In the tuned exhaust of a small two-stroke, a wall across the silencer throws the pressure wave back to the engine and lets the spent gas through.

- Silencer: a welded tube with a 61.5 mm bore and a 1 mm wall, not perfectly round.
- Outlet pipe: 20 mm outside and 18 mm inside, on the same axis. Its front end is welded to this wall, which closes it. Gas enters the pipe through holes in its side, behind the wall.
- The pipe's rear end is fixed 186 mm away. The wall must steady the front end without rattling.
- The pipe may run 200 °C hotter than the silencer and must be free to lengthen.
- The passage must be no tighter than the outlet pipe's bore.
- Hot, oily exhaust gas. 100 a year.

The wall has to be tight enough not to rattle and free enough to slide. If the pipe runs 200 °C hotter, it grows 186 × 17e-6 × 200 = 0.6 mm more than the silencer. A full rim pressed into a tube that is not quite round would jam or gape.

I therefore make the disc 60.5 mm across, clear of the bore, and give it three lands 8 mm wide. They are cut to reach 62.6 mm; once the wall is welded to its pipe, they are turned to 0.02 to 0.08 mm over the measured mean bore of their own silencer, so they spring the thin silencer wall a little at three places. That grip holds the pipe on centre and still lets it creep. Lands cut straight to 61.58 mm, 0.08 mm over the nominal bore, couldn't be relied on to have it: a stock tube's bore varies by about 0.3 mm either way and a laser cut by about 0.1 mm, so they might end up 0.3 mm loose or nearly 0.5 mm tight. At 62.6 mm, even for the widest tube a wall welded 0.3 mm off centre can be turned true, which takes 61.8 + 0.08 + 2 × 0.3 + 0.1 = 62.58 mm.

They must not start tighter, because the wall gets hot with the pipe. At 200 °C over the silencer it grows 61.5 × 17e-6 × 200 = 0.21 mm more across, and a grip of 0.08 mm becomes 0.29 mm.

Six 8 mm holes give 302 mm², against 254 mm² in the pipe's bore. On a 22 mm radius they leave 8 mm round the pipe for the weld. The centre stays solid and closes the pipe's end. It is laser-cut from 1.52 mm 304, which welds to the pipe and bears the heat, and then tumbled.

The model, in build123d:

```python
"""Reflector. The pierced wall that sends the pressure wave back. Its lands spring the silencer's wall: they steady the stinger, and slide as it warms."""

from build123d import *

THIN = 1.52
SILENCER_D = 63.5
REFLECTOR_LAND, REFLECTOR_SPARE = 8, 1.1  # the width of its three lands, and their excess over the silencer's bore; once welded, they are turned to 0.02 to 0.08 over it
UP = (Align.CENTER, Align.CENTER, Align.MIN)
DOWN = (Align.CENTER, Align.CENTER, Align.MAX)


def drill(places, d, depth, lead=0):
    """Holes that go down from their places, with a lead-in at the mouth."""
    with Locations(*places):
        Cylinder(d / 2, depth, align=DOWN, mode=Mode.SUBTRACT)
        if lead:
            Cone(d / 2, d / 2 + lead, lead, align=DOWN, mode=Mode.SUBTRACT)


r = SILENCER_D / 2 - 1
with BuildPart() as wall:
    Cylinder(r - 0.5, THIN, align=UP)
    with PolarLocations(r, 3, 30):
        Box(3, REFLECTOR_LAND, THIN, align=UP)
    Cylinder(r + REFLECTOR_SPARE / 2, THIN, align=UP, mode=Mode.INTERSECT)
    drill([Pos(0, 0, THIN) * p for p in PolarLocations(22, 6)], 8, THIN)

result = wall.part
```
